The drop-down door of a laboratory instrument has a thin plastic shell and needs a stiff member behind it. A hand may lean on the open door with 70 N, 239 mm from the hinge axis.

Sizes are from the door's centre line and up from the hinge axis. The member lies between 5 and 8 behind the axis.
- Hinge leaves at ±105: M3 screws 11 and 18 up.
- Friction band: M3 screws at ±6, 14 up, with no room for nuts.
- Shell bosses for 2.9 screws: ±40 and ±142 at 14 up, ±176 at 110, ±110 at 208.
- Shell inside: ±185.5, and 222.5 high; 236.5 high left of -79.
- Window pane: 328 wide, 25 to 192 up. Keep a good view.
- Seal, 6 wide, glued outside a rectangle of ±161, 33 to 193 up.
- A fixed magnet must hold the door at -152, 217 up; a switch plunger presses at -177, 230 up.
- Hinge parts need 5 mm radius round the axis; fixed ones also run back from it beneath the member, up to 5 above the axis.

600 a year.

The magnet calls for steel and the room allows 3 mm, so this is a flat S355 plate, laser-cut and powder-coated.

The view decides the strength. An opening of 286 x 148 leaves 42 mm at each side and a 37 mm band below, which also back the seal. With the load on one corner, one side strip sees 70 x 183 / 63 = 203 MPa, below the 235 MPa at which S235 yields. The lower band then twists at 70 x 213 / 111 = 134 MPa and, at the hinge leaf 80 mm in from the corner, bends at 70 x 80 / 55.5 = 101 MPa; together that equals 253 MPa, above that yield even before the screw holes are taken off. The leaf's two holes leave 30.2 mm of the band, which makes it 253 x 37 / 30.2 = 310 MPa, 75 too much for S235. The steel is therefore S355, which yields at 355 MPa, 45 above what the band sees. The shell and the other side will help; a corner load must be tested.

The lower edge stops 7 mm above the axis, clear of the hinge parts. The outline follows the shell with 0.5 mm to spare, including its step at the top.

The friction band's holes are tapped M3, six threads in 3 mm. All others are 3.4 mm clearance holes.

The model, in build123d:

```python
"""Door backing, of S355 steel: S235 would yield at the hinge leaves. The hinge axis lies at y = 8, z = 55; y points to the back, z up."""

from build123d import *

PY = (0, 1, 0)
NY = (0, -1, 0)
CUT = Mode.SUBTRACT
DOWN = (Align.CENTER, Align.CENTER, Align.MAX)
CLEAR3 = 3.4
WAIST = 295
WALL = 2.5
STOUT = 3
GAP_Z = 280
GAP_X = (-78, -66)
DOOR_X, DOOR_Z, DOOR_T = 188, 49, 16
PANE_H = 167
PANE_Z = 163.5
BACKING_Y, BACKING_Z, SIGHT_W, SIGHT_H = DOOR_T - STOUT, 62, 286, 148
HINGE_Y = 8
HINGE_Z = 55
LEAF_X = 105
LEAF_W = 10
BRACKET_W = 20
BRACKET_X = LEAF_X + (LEAF_W + BRACKET_W) / 2 + 0.3
BRAKE_T = 0.6
BRAKE_H = 19


def spots(points, way):
    """Places whose z axis points along way, as a screw's does toward its head."""
    return [Plane(point, z_dir=way).location for point in points]


def sunk(places, depth):
    return [place * Pos(0, 0, -depth) for place in places]


def within(frames, places):
    return [frame * place for frame in frames for place in places]


HINGE = Pos(0, HINGE_Y, HINGE_Z)
DOOR_BOSSES = spots([(side * x, BACKING_Y, z) for side in (-1, 1) for x, z in ((40, 69), (142, 69), (176, 165), (110, 263))], PY)
LEAF_BOLTS = spots([(0, DOOR_T - HINGE_Y, z) for z in (11, 18)], PY)
LEAVES, BRACKETS = ([HINGE * Pos(side * x, 0) for side in (-1, 1)] for x in (LEAF_X, BRACKET_X))
BRAKE_BOLTS = spots([(x, BACKING_Y - HINGE_Y - BRAKE_T, BRAKE_H - 5) for x in (-6, 6)], NY)


def block(x0, x1, y0, y1, z0, z1, mode=Mode.ADD):
    with Locations((min(x0, x1), min(y0, y1), min(z0, z1))):
        Box(abs(x1 - x0), abs(y1 - y0), abs(z1 - z0), align=Align.MIN, mode=mode)


def drill(places, d, depth):
    with Locations(*places):
        Cylinder(d / 2, depth, align=DOWN, mode=CUT)


def door_outline(inset):
    with BuildSketch() as outline:
        Polygon((-DOOR_X, DOOR_Z), (DOOR_X, DOOR_Z), (DOOR_X, GAP_Z), (GAP_X[1], GAP_Z), (GAP_X[0], WAIST - 1), (-DOOR_X, WAIST - 1), align=None)
        offset(amount=-inset, kind=Kind.INTERSECTION)
        fillet(outline.vertices(), 2.5)
    return outline.sketch


with BuildPart() as backing:
    with BuildSketch(Plane.XZ.offset(-DOOR_T)):
        add(door_outline(WALL + 0.5))
        with Locations((0, PANE_Z + PANE_H / 2)):
            RectangleRounded(SIGHT_W, SIGHT_H, 12, align=(Align.CENTER, Align.MAX), mode=CUT)
    extrude(amount=STOUT)
    block(-DOOR_X, DOOR_X, 0, DOOR_T, DOOR_Z, BACKING_Z, CUT)
    drill(sunk(DOOR_BOSSES, -STOUT) + within(LEAVES, LEAF_BOLTS), CLEAR3, STOUT)
    drill(within([HINGE], sunk(BRAKE_BOLTS, BRAKE_T)), 3, STOUT)

result = backing.part
```
